- The base closes a bench vacuum pump from below. It forms the bay for the mains parts and stands on four rubber feet under a pump of 131 N.
- Datum: middle of length and width; heights from the underside.
- Housing: 118 mm wide and 294 mm long, rests on the base at height 32 mm. Two lips hang 3 mm below that joint, their outer faces at x = ±54.5 mm.
- End covers: at each end, two ST4.2 screws at x = ±27 mm, height 6 mm, enter 13 mm.
- Feet: M4 at (±46, ±112) mm; the screws reach 5.2 mm above the underside.
- Inside: a capacitor 25 mm tall, M4 at (0, -11); cord clip, M4 at (2.5, 125); earth, M4 at (-44, 25); terminal strip, M2.5 at (-13, 90) and (-5, 90).
- Liquid that gets in must run out. The outside is wiped with ethanol.
- 2,000 a year.

The base needs the same section over its whole length, with screws entering its ends, so I extrude it in aluminium 6063-T6, saw it to 294 mm and drill it.

- **Floor, 5.5 mm:** the foot screws reach 5.2 mm, or seven turns of M4, and end below the bay. In a 4 mm floor they would stand 1.2 mm up among the wiring.
- **Side walls, 4 mm:** they leave 110 mm inside, so the housing's lips locate the base with 0.5 mm of play on each side.
- **Height:** 32 − 5.5 = 26.5 mm of room clears the capacitor by 1.5 mm.
- **Screw ports:** two 3.3 mm bores in 9 mm bosses run the full length and take the cover screws. Each is slit open by 1.7 mm, because a closed bore would need a thin core in the die.
- **Drains:** two 4.5 mm holes on the centre line. They miss the strips outside the ports, where nearly 5 mm of liquid can stand; those need drains too.

It is powder coated. The earth's seat is masked, since the coat insulates.

The part in OpenSCAD (millimetres):

```openscad
// Base. z = 0 is the bench under the feet, 8 mm below the base's underside.

$fn = 96;

WIDTH = 118;
LENGTH = 294;
BASE_Z = 8;
SEAM_Z = 40;
SIDE_T = 4;
BASE_T = 5.5;
// screw ports for ST4.2
PORT_D = 3.3;
PORT_BOSS = 9;
PORT_GAP = 1.7;
LOW_PORT = [27, 14];
DRAINS = [[0, -65], [0, 65]];  // in the base
FEET = [for (x = [-46, 46], y = [-112, 112]) [x, y]];
M4_CLEAR = 4.5;
GLAND_X = -9;
TRAY_Z = BASE_Z + BASE_T;
CAPACITOR_Y = 20;
CAPACITOR_EAR = 31;
STRIP_Y = 90;
STRIP_PITCH = 8;
CLIP_Y = 125;
CLIP_EAR = 11.5;
CLIP_SCREW = [GLAND_X + CLIP_EAR, CLIP_Y];
STRIP_SCREWS = [for (s = [-1, 1]) [GLAND_X + s * STRIP_PITCH / 2, STRIP_Y]];
BASE_EARTH = [-44, 25];
BASE_THREADS = concat(FEET, [BASE_EARTH, CLIP_SCREW, [0, CAPACITOR_Y - CAPACITOR_EAR]]);

EDGE_CHAMFER = 0.6;
EDGE_R = 1;
eps = 0.01;

// A pair of screw ports of an extrusion, open toward the angle `opens`.
module screw_ports(place, opens) {
    for (side = [0, 1])
        mirror([side, 0])
            translate(place) {
                circle(d = PORT_D);
                rotate(opens)
                    translate([0, -PORT_GAP / 2])
                        square([PORT_BOSS * 0.6, PORT_GAP]);
            }
}

module outline() {
    hull() {
        for (x = [-1, 1])
            translate([x * (WIDTH / 2 - EDGE_R), BASE_Z + EDGE_R])
                circle(EDGE_R);
        polygon([
            [-WIDTH / 2, SEAM_Z - EDGE_CHAMFER],
            [-WIDTH / 2 + EDGE_CHAMFER, SEAM_Z],
            [WIDTH / 2 - EDGE_CHAMFER, SEAM_Z],
            [WIDTH / 2, SEAM_Z - EDGE_CHAMFER]
        ]);
    }
}

module base_section() {
    difference() {
        union() {
            difference() {
                outline();
                translate([-WIDTH / 2 + SIDE_T + EDGE_R, TRAY_Z + EDGE_R])
                    offset(r = EDGE_R)
                        square([WIDTH - 2 * SIDE_T - 2 * EDGE_R, SEAM_Z - 2 * EDGE_R]);
            }
            for (x = [-1, 1])
                translate([x * LOW_PORT[0], LOW_PORT[1]])
                    circle(d = PORT_BOSS);
        }
        screw_ports(LOW_PORT, 90);
    }
}

module base_holes(places, r) {
    for (p = places)
        translate([p[0], p[1], BASE_Z - eps])
            cylinder(r = r, h = BASE_T + 2 * eps);
}

module base() {
    difference() {
        rotate([90, 0, 0])
            linear_extrude(LENGTH, center = true)
                base_section();
        base_holes(BASE_THREADS, 2);
        base_holes(STRIP_SCREWS, 1.25);
        base_holes(DRAINS, M4_CLEAR / 2);
    }
}

base();
```
